Near the table, the two side walls of a frame rack need a tie that holds them 200 mm apart, matching the plate that joins them at the top. Heights z are from the table and y is rearward from the rack's mid-length, in mm.

Each wall offers an M3 clearance hole at y 17.5, z 4, whose screw reaches 8 past the wall's inner face. It also has a 3.03 mm bore, 5.5 deep, at y 24.5, z 4, for a 3 × 10 dowel that stands 4 into the wall. The tie must not turn about its screws.

The table is at z 0 and may not be touched. The lowest steel frame slides past at z 12.5. Loads are only knocks and squeezing by hand. The rack is washed in water and isopropanol. Make 1,000 a year.

A plain tie with holes in its ends is best cut from stock. I saw it from 15 × 6 mm flat bar in 6063-T6 and mill the ends to 200 mm, matched to the top plate so that the walls stand parallel. It is then anodised.

Centred on z 4, the 6 mm thickness spans z 1 to 7. That leaves 1 mm above the table and 5.5 mm below the lowest frame.

Each end has an M3 thread 10 mm deep, which takes the screw's 8 mm, and a reamed hole for the dowel 7 mm beside it. The two holes sit 3.5 mm either side of the bar's middle. The dowel is pressed 6 mm into a hole 7.5 mm deep and slips into the wall, so the bar cannot turn while its screw is tightened or afterwards. Both holes are drilled in a jig.

The part in CadQuery (millimetres):

```python
"""Crossbar. The origin is the bar's middle, which lies at y 21, z 4 in the rack."""

import cadquery as cq

WIDTH = 222
PLATE_T = 11
SPAN = WIDTH - 2 * PLATE_T  # between the walls' inner faces
SIDES = (-1, 1)
CORE = {3: 2.5, 4: 3.3}
THREAD_DEPTH = {3: 10, 4: 11}
CORE_EXTRA = 2.5  # drilled beyond the thread
PRESS, REAM_EXTRA = 0.02, 1.5  # dowel holes are reamed this much under size, and this far beyond the dowel
DOWEL_D = 3
DOWEL_L = 10
DOWEL_OUT = 4
DOWEL_DEPTH = DOWEL_L - DOWEL_OUT + REAM_EXTRA
BAR_W = 15
BAR_T = 6
BAR_HOLE = 3.5  # the screw lies this far before the middle, the dowel behind it


def facing(point, normal):
    """A place on a face, its z axis pointing out of the metal."""
    return cq.Workplane(cq.Plane(origin=point, normal=normal))


def tapped_hole(point, normal, size):
    """The room that a blind thread and its core hole take."""
    thread = facing(point, normal).circle(size / 2).extrude(-THREAD_DEPTH[size])
    core = facing(point, normal).circle(CORE[size] / 2).extrude(-(THREAD_DEPTH[size] + CORE_EXTRA))
    return thread.union(core)


bar = cq.Workplane("XY").box(SPAN, BAR_W, BAR_T)
for s in SIDES:
    bar = bar.cut(tapped_hole((s * SPAN / 2, -BAR_HOLE, 0), (s, 0, 0), 3))
    dowel_hole = (
        facing((s * SPAN / 2, BAR_HOLE, 0), (s, 0, 0))
        .circle((DOWEL_D - PRESS) / 2)
        .extrude(-DOWEL_DEPTH)
    )
    bar = bar.cut(dowel_hole)

result = bar
```
